A needle lift finds its upper reference when this part, riding on the lift's slide, darkens a slotted light barrier. Coordinates are the instrument's, with the slide at rest: the slide offers a flat upright face at x 28 with M3 threads at y 207 and 221, z 105. The fixed barrier has a 5 mm slot centred on x 29, its beam at z 123; its posts reach from y 218 back to its foot at y 226.5. The slide travels from 26 mm below rest to a hard stop 4 mm above. The beam must be free at rest and dark at least 1 mm before the stop. It carries no load, the air is humid at times, and the yearly need is 1,500.

The slot's centre is 1 mm outside the slide's face, so a flat 2 mm sheet screwed to that face runs exactly in the middle, with 1.5 mm free on each side. No bend is needed, and galvanised steel cut by laser and tumbled is enough.

A foot 23.5 x 10 mm takes the two screws in 3.4 mm holes. From its rear end a mast 8 mm wide rises to z 122. At rest it stands 1 mm below the beam; it darkens it after 1 mm of upward travel, 3 mm before the stop.

The mast spans y 217.5 to 225.5, nearly the posts' whole depth, so the beam's exact place between them does not matter. It still clears the barrier's foot by 1 mm.

CAD program (build123d, mm):

```python
"""Lift flag. x = 0 is the slide's face, at x 28 in the instrument; y and z are the instrument's."""

from build123d import *

CLEAR = {2.5: 2.9, 3: 3.4, 4: 4.5, 5: 5.5}
BARRIER_FOOT = 2.5
LIFT_RANGE = (-26, 4)
SHEET = 2
LIFT_SLIDE_Z = (78, 115)
LIFT_PLATE = (62, 8)
LIFT_PLATE_Y = (229, 274)
LIFT_CAP_Z = LIFT_SLIDE_Z[1] + LIFT_RANGE[1]
LIFT_FLAG_SCREWS, LIFT_FLAG_Z = (207, 221), 105
CUT = Mode.SUBTRACT


def rounded(corners):
    """A polygon from (u, v) or (u, v, corner radius)."""
    with BuildSketch() as sketch:
        Polygon(*[c[:2] for c in corners], align=None)
        for u, v, r in (c for c in corners if len(c) > 2):
            fillet(sketch.vertices().sort_by_distance((u, v, 0))[0], r)
    face = sketch.face()
    return face if face.normal_at().Z > 0 else -face


(y0, y1), top = (LIFT_FLAG_SCREWS[0] - 5, LIFT_PLATE_Y[0] - BARRIER_FOOT - 1), LIFT_CAP_Z + LIFT_PLATE[1] / 2 - 1
with BuildPart() as flag:
    with BuildSketch(Plane.YZ):
        add(rounded([(y0, LIFT_FLAG_Z - 5, 1.5), (y1, LIFT_FLAG_Z - 5, 1.5), (y1, top, 1), (y1 - 8, top, 1), (y1 - 8, LIFT_FLAG_Z + 5, 1.5), (y0, LIFT_FLAG_Z + 5, 1.5)]))
        with Locations(*[(y, LIFT_FLAG_Z) for y in LIFT_FLAG_SCREWS]):
            Circle(CLEAR[3] / 2, mode=CUT)
    extrude(amount=SHEET)

result = flag.part
```
